Needed: the front half of the wall round a grapple's rotator, standing on a round base plate and carrying the head flange 152 above it. From the rotator's axis, the rear half meets it at y = 0 with outer faces at x = ±197; inside, a motor flange 100 square, with corner radii of 12, is centred at x = 122, y = -122, and outside, a circle of screw heads on the base begins at radius 263. Mechanics must reach the hoses inside through the front, behind a flat lid 268 wide held by two M10 screws at x = ±112, 82 above the base; the two halves together carry 155 kNm when a blade is caught.

The wall has to pass between the motor and the screw heads. A square corner at x = 197, y = 210 would reach a radius of 288 and hit the heads. Cutting the corners by 47 brings the wall in to about 256 and still leaves some 7 to the motor's flange.

So it is one strip of 10 mm S355, laser cut and bent four times by 45° with an inside radius of 25. The front stays flat over 271, enough for the lid.

The hatch is 180 × 80, centred 75 up, with corners of 20 because the wall carries the whole head. With the hatch taken out, the two halves keep a section modulus of about 1.3 million mm³, so 155 kNm gives 120 MPa. The two M10 holes are tapped straight into the wall after welding.

CAD program (build123d, mm):

```python
"""Housing front."""

import math
from build123d import *

WALL_T, WALL_H, WALL_R, WALL_X, WALL_Y, WALL_CORNER = 10, 152, 25, 197, 210, 47
HATCH_W, HATCH_H, HATCH_R, HATCH_Z = 180, 80, 20, 75
LID_SCREW = (112, 82)


def polar(radius, angle):
    return Vector(radius, 0).rotate(Axis.Z, angle)


def heading(way):
    return math.degrees(math.atan2(way.Y, way.X))


def tan(angle):
    return math.tan(math.radians(angle))


def facing(at, way):
    """A place whose z axis points along way."""
    return Plane(origin=at, z_dir=way).location


def spaced(count, pitch):
    return [(k - (count - 1) / 2) * pitch for k in range(count)]


WALL_LINE = [Vector(x, y) for x, y in ((WALL_X, 0), (WALL_X, WALL_Y - WALL_CORNER), (WALL_X - WALL_CORNER, WALL_Y))]
WALL_LINE = [*(Vector(p.X, -p.Y) for p in WALL_LINE), *(-p for p in reversed(WALL_LINE))]
WALL_FACE = Plane.XZ.offset(WALL_Y - WALL_T)
LID_SCREWS = [(x, LID_SCREW[1]) for x in spaced(2, 2 * LID_SCREW[0])]


def drawn(*stations):
    """A closed outline. A station is a point, or (point, radius) for an arc that ends there: a positive radius turns clockwise."""
    with BuildSketch() as sketch:
        with BuildLine():
            at = stations[-1] if isinstance(stations[-1], Vector) else stations[-1][0]
            for station in stations:
                to, radius = (station, 0) if isinstance(station, Vector) else station
                RadiusArc(at, to, radius) if radius else Line(at, to)
                at = to
        make_face()
    return sketch.sketch


def bent_line(line, radii, thickness, under=0):
    """The stations of one face of a bent strip, which lies right of the line; under: how far that face is from the line."""
    ways = [heading(b - a) for a, b in zip(line, line[1:])]
    out = [line[0] + polar(under, ways[0] - 90)]
    for corner, before, after, inside in zip(line[1:], ways, ways[1:], radii):
        turn = (after - before + 180) % 360 - 180
        radius = inside if turn > 0 else -inside - thickness
        start = corner - polar(radius * tan(turn / 2), before)
        centre = start + polar(radius, before + 90)
        out += [centre + polar(radius + under, before - 90), (centre + polar(radius + under, after - 90), -radius - under)]
    return [*out, line[-1] + polar(under, ways[-1] - 90)]


def bent_strip(line, radii, thickness):
    """The section of a bent strip, right of the line, with these inside radii."""
    far = [(s, 0) if isinstance(s, Vector) else s for s in bent_line(line, radii, thickness, thickness)]
    back = [(a[0], -b[1]) for a, b in zip(far, [*far[1:], (None, 0)])]
    return drawn(*bent_line(line, radii, thickness), *reversed(back))


def housing_wall(opening):
    """Half of the eight-sided wall, open toward +y."""
    with BuildPart() as wall:
        extrude(bent_strip(WALL_LINE, [WALL_R] * 4, WALL_T), WALL_H, dir=(0, 0, 1))
        extrude(WALL_FACE * opening, WALL_T, mode=Mode.SUBTRACT)
    return wall.part


def hatch_opening():
    with BuildSketch() as opening:
        with Locations((0, HATCH_Z)):
            RectangleRounded(HATCH_W, HATCH_H, HATCH_R)
    return opening.sketch


with BuildPart() as wall:
    add(housing_wall(hatch_opening()))
    with Locations(*[facing((x, -WALL_Y, z), (0, -1, 0)) for x, z in LID_SCREWS]):
        Hole(10 / 2, WALL_T)

result = wall.part
```
